In a toy quadcopter the battery slides into a bay until a latch springs up behind it. This piece sits at the bay's far end and keeps the battery from rattling.
- Between the end wall and the latched battery there is a gap of 2.9 mm, which varies by a few tenths with the battery's length.
- The battery's end is 20 mm wide and 7 mm high. It is a soft foil pouch of 6.5 g and must not be dented.
- Press on it with 1 to 2 N, and push it onto the latch's barbs when the latch is bent aside.
- Fixed to the end wall, by hand, before the battery goes in.
- Dry rooms; 100,000 a year.

A soft push over a gap that varies is a job for foam. A metal spring would press on the pouch at a point. I cut the pad from self-adhesive polyurethane foam sheet on a steel-rule die, so it sticks to the wall by itself.

The sheet is 4 mm thick and is squeezed to 2.9 mm, which is 1.1 mm or about a quarter of its thickness. If a battery is 0.5 mm short, 0.6 mm of squeeze is left and it still doesn't rattle. The face is 8 x 4 mm. With foam that pushes back at 40 kPa, the force is 0.04 x 8 x 4 = 1.3 N, about twenty times the battery's weight, and the pressure is gentle on the foil. A plain block is enough, since the wall behind it and the battery's end are both flat.

The model, in CadQuery:

```python
"""Battery pad. Polyurethane foam of 40 kPa, at its free thickness. Squeezed by 1.1, it holds the cell against the barbs with 1.3 N,
and throws it onto them when the latch is bent aside."""

import cadquery as cq

PAD_W = 8
PAD_H = 4
PAD_T = 4

pad = cq.Workplane("XY").box(PAD_W, PAD_H, PAD_T, centered=(True, True, False))

result = pad
```
